An indoor quadcopter of 54 g needs something to keep its blades off walls and furniture. Heights are from the motors' top faces, positions from the craft's centre.

The four motors are 8.5 mm cans at x, y = ±32, with at least 8 mm of bare side below their tops. Each has a 1 mm shaft in a small raised nose, 2.6 mm across. The propellers are 55 mm across, and their blades sweep heights of 3.0 to 5.9 mm. Hubs start at 1.9 mm and must be pried off with a thin fork. The battery slides in from the nose within y = ±10, up to a height of 0.1 mm.

The whole craft must fit a 150 mm square. A wall hit at 1 m/s carries 27 mJ; tell me what speed your part really takes. Mass matters, and so does quick fitting. Yearly need: 10,000.

Knocks call for a material that bends and returns, and 10,000 a year carries a mould, so this is one shot of PP.

The rim runs only round the outer sides, as four lobes joined by notches. It is 3.5 mm high, level with the blade tips and at least 3.0 mm from them. It passes over the battery's way in. The ridge round its outside is the mould's parting line, and its inner face has 2.5° of draft.

Two curved spokes per motor run below the blades, deeper at both ends where they join collar and rim. Each collar grips its can with six crush ribs, 0.1 mm tight, so there are no screws. Its roof is 0.9 mm thick, which leaves 1 mm for the fork.

I estimate 2.8 N/mm. Head-on, the rim has 3.9 mm to give, which 54 g uses up at about 0.9 m/s. Faster hits will touch the blades.

The part in CadQuery (millimetres):

```python
"""Guard. Heights are from the collars' lower face, which lies 3.3 mm below the motors' top faces."""

import math
import cadquery as cq

ARM = 32  # motor axes from the middle, in x and y
MOTORS = [(-ARM, -ARM), (-ARM, ARM), (ARM, ARM), (ARM, -ARM)]
COLLAR_D, COLLAR_H, COLLAR_DEPTH, COLLAR_HOLE = 10.4, 4.2, 3.3, 5.6
COLLAR_BORE, GRIP_D, RIB_R, RIBS = 8.6, 8.4, 0.5, 6  # crush ribs, 0.1 tight on the 8.5 motor can
LOBE_AT, LOBE_R, NOTCH_R = 32.6, 30.8, 5
NOTCH_Y = LOBE_AT + math.sqrt((LOBE_R + NOTCH_R) ** 2 - LOBE_AT**2)
SPOKE_Z, SPOKE_R = 1.7, 92
SPOKE = [(4.4, 5.2, 2.7), (6, 3.9, 2.6), (9, 3.0, 2.4), (14, 2.5, 2.3), (21, 2.3, 2.2), (27, 2.3, 2.2), (30, 2.5, 2.4), (32, 3.2, 2.7)]
RIM_Z, RIM_H, RIM_W, RIM_LAND = 5.6, 3.5, 1.8, 1.4
RIM_TOP = RIM_Z + RIM_H
RIDGE_Z = RIM_Z + 1.5  # the ridge round the rim is the mould's parting line
RIM_DRAFT = 2.5
HANGER_ANGLE, HANGER_TOP, HANGER_FOOT, HANGER_Z = 9, 7.5, 3.6, SPOKE_Z - 1.5
BUMPER_OUT, BUMPER_L, WEB_T = 2.5, 21, 1.0
HORN_H, HORN_FOOT, HORN_TOP = 3.1, 14, 6


def both_sides(half):
    """A closed outline from its half on the +x side."""
    return half + [(-x, y) for x, y in reversed(half)] + half[:1]


def turned(shape, angle):
    """A shape turned about the z axis."""
    return shape.rotate((0, 0, 0), (0, 0, 1), angle)


def four_turns(shape):
    """A feature repeated at each quarter turn."""
    pair = shape.union(turned(shape, 180))
    return pair.union(turned(pair, 90))


def inner_face(z):
    """How far out the rim's drafted inner face lies at a height."""
    return (z - RIM_Z) * math.tan(math.radians(RIM_DRAFT))


def clover(out, z):
    """The guard's outline at an offset from the rim's inner foot: four lobes and four notches."""
    lobe, notch = cq.Vector(LOBE_AT, LOBE_AT, 0), cq.Vector(0, NOTCH_Y, 0)
    joint = notch + (lobe - notch).normalized() * (NOTCH_R - out)
    diagonal = LOBE_AT + (LOBE_R + out) / math.sqrt(2)
    crown, meet = (diagonal, diagonal), (joint.x, joint.y)
    dip, end = (0, NOTCH_Y - NOTCH_R + out), (-joint.x, joint.y)
    outline = cq.Workplane("XY", origin=(0, 0, z)).moveTo(joint.y, joint.x)
    for _ in range(4):
        outline = outline.threePointArc(crown, meet).threePointArc(dip, end)
        crown, meet, dip, end = [(-y, x) for x, y in (crown, meet, dip, end)]
    return outline.close()


def rim_quarter():
    """One lobe of the rim, and the notch that follows it."""
    lean = inner_face(RIM_TOP)
    points = [(0, RIM_Z), (RIM_LAND, RIM_Z), (RIM_W, RIDGE_Z), (lean + RIM_LAND, RIM_TOP), (lean, RIM_TOP), (0, RIM_Z)]
    section = cq.Sketch().polygon([(LOBE_R + out, z) for out, z in points]).vertices(">Y").fillet(0.45).reset()
    slant = math.asin((NOTCH_Y - LOBE_AT) / (LOBE_R + NOTCH_R))
    joint = cq.Plane(
        origin=(LOBE_AT, LOBE_AT, 0),
        xDir=(-math.cos(slant), math.sin(slant), 0),
        normal=(math.sin(slant), math.cos(slant), 0),
    )
    slant = math.degrees(slant)
    notch_at = LOBE_R + NOTCH_R
    lobe = cq.Workplane(joint).placeSketch(section).revolve(270 - 2 * slant, (0, 0, 0), (0, -1, 0))
    notch = cq.Workplane(joint).placeSketch(section).revolve(180 - 2 * slant, (notch_at, 0, 0), (notch_at, -1, 0))
    return lobe.union(notch)


def rim_tab(section, elevation):
    """A tab on a lobe about the origin, toward +x: its section across the rim, cut to its outline as seen from outside."""
    band = (
        cq.Workplane("YZ")
        .polyline([(LOBE_R + out, z) for out, z in section])
        .close()
        .revolve(180, (0, 0, 0), (0, -1, 0))
    )
    return band.intersect(cq.Workplane("YZ").placeSketch(elevation).extrude(2 * LOBE_R))


def hanger():
    """The tab under the rim on which a spoke ends."""
    flank = [(HANGER_FOOT / 2, HANGER_Z), (HANGER_TOP / 2 - 1.3, RIM_Z - 1.3), (HANGER_TOP / 2, RIM_Z + 0.1)]
    side = (
        cq.Sketch()
        .polygon(both_sides(flank))
        .vertices("<Y")
        .fillet(0.7)
        .reset()
        .vertices(">>Y[-2]")
        .fillet(2.5)
        .reset()
    )
    inside, foot = inner_face(SPOKE_Z), HANGER_Z - 0.1
    section = [(inside + 0.05, foot), (RIM_LAND - 0.15, foot), (RIM_LAND, RIM_Z), (0, RIM_Z), (inside, SPOKE_Z)]
    return rim_tab(section, side)


def horn():
    """The raised bumper on a lobe's diagonal."""
    top = RIM_TOP + HORN_H
    side = (
        cq.Sketch()
        .polygon(both_sides([(HORN_FOOT / 2, RIDGE_Z), (HORN_TOP / 2, top)]))
        .vertices(">Y")
        .fillet(1.2)
        .reset()
    )
    section = [(0.5, RIDGE_Z - 0.1), (BUMPER_OUT - 0.1, RIDGE_Z - 0.1), (BUMPER_OUT - 0.3, top + 0.1), (1.3, top + 0.1), (0.15, RIM_TOP - 0.7)]
    return rim_tab(section, side)


def spoke():
    """A curved, tapering spoke from a collar at the origin, leaving it along +x."""
    sections = []
    for run, width, height in SPOKE:
        turn = run / SPOKE_R
        at = cq.Vector(SPOKE_R * math.sin(turn), SPOKE_R * (1 - math.cos(turn)), SPOKE_Z)
        along = cq.Vector(math.cos(turn), math.sin(turn), 0)
        across = cq.Vector(-math.sin(turn), math.cos(turn), 0)
        sections.append(cq.Wire.makeEllipse(width / 2, height / 2, at, along, across))
    return cq.Workplane(obj=cq.Solid.makeLoft(sections))


def collar():
    r = COLLAR_D / 2
    return (
        cq.Workplane("XZ")
        .polyline([(0, 0), (r - 0.05, 0), (r, SPOKE_Z), (r - 0.08, COLLAR_H), (0, COLLAR_H)])
        .close()
        .revolve(360, (0, 0, 0), (0, 1, 0))
        .edges(">Z")
        .fillet(0.7)
    )


def collar_seat():
    """The room of the motor can in a collar, with its lead-in, between the crush ribs."""
    r = COLLAR_BORE / 2
    seat = (
        cq.Workplane("XZ")
        .polyline([(0, 0), (r + 0.2, 0), (r, 0.4), (r, COLLAR_DEPTH), (0, COLLAR_DEPTH)])
        .close()
        .revolve(360, (0, 0, 0), (0, 1, 0))
    )
    rib = (
        cq.Workplane("XZ", origin=(GRIP_D / 2 + RIB_R, 0, 0))
        .polyline([(0, 0.4), (RIB_R - 0.25, 0.4), (RIB_R, 1.2), (RIB_R, 1.2 + COLLAR_DEPTH), (0, 1.2 + COLLAR_DEPTH)])
        .close()
        .revolve(360, (0, 0, 0), (0, 1, 0))
    )
    for k in range(RIBS):
        seat = seat.cut(turned(rib, k * 360 / RIBS))
    return seat


def web():
    """The ledges under the bumpers and the scallops in the notches, outside the rim's inner face."""
    z = RIDGE_Z - WEB_T / 2
    lobe_at = LOBE_AT * math.sqrt(2)
    # a ledge under each bumper
    ledge = (
        cq.Workplane("XY", origin=(lobe_at, 0, z))
        .circle(LOBE_R + BUMPER_OUT)
        .extrude(WEB_T)
        .intersect(
            cq.Workplane("XY", origin=(lobe_at + LOBE_R - 1.5, 0, z))
            .ellipse(5.5, BUMPER_L / 2)
            .extrude(WEB_T)
        )
    )
    # three scallops stiffen each notch
    scallops = (
        cq.Workplane("XY", origin=(NOTCH_Y, 0, z))
        .moveTo(RIM_W - NOTCH_R + 0.3, 0)
        .ellipse(2, 2.1)
        .extrude(WEB_T)
    )
    for side in (1, -1):
        scallops = scallops.moveTo(-0.4, side * 3.5).ellipse(3.1, 1.3, side * 30).extrude(WEB_T)
    return four_turns(turned(ledge, 45)).union(four_turns(scallops)).cut(clover(0.6, z).extrude(WEB_T))


def four_lobes(shape):
    """A feature of the rear right lobe, mirrored into all four."""
    pair = shape.union(shape.mirror("XZ"))
    return pair.union(pair.mirror("YZ"))


def make_guard():
    lobe = (LOBE_AT, LOBE_AT, 0)
    tab, arm, cap, seat = hanger(), spoke(), collar(), collar_seat()
    guard = four_turns(rim_quarter())
    for a in (0, 90):
        guard = guard.union(four_lobes(turned(tab, a + HANGER_ANGLE).translate(lobe)))
    guard = guard.union(web())
    guard = guard.union(four_lobes(turned(horn(), 45).translate(lobe)))
    for x, y in MOTORS:
        guard = guard.union(cap.translate((x, y, 0)))
    for a in (0, 90):
        guard = guard.union(four_lobes(turned(arm, a).translate((ARM, ARM, 0))))
    for x, y in MOTORS:
        guard = guard.cut(seat.translate((x, y, 0)))
    return guard.cut(cq.Workplane("XY").pushPoints(MOTORS).circle(COLLAR_HOLE / 2).extrude(COLLAR_H))


result = make_guard()
```
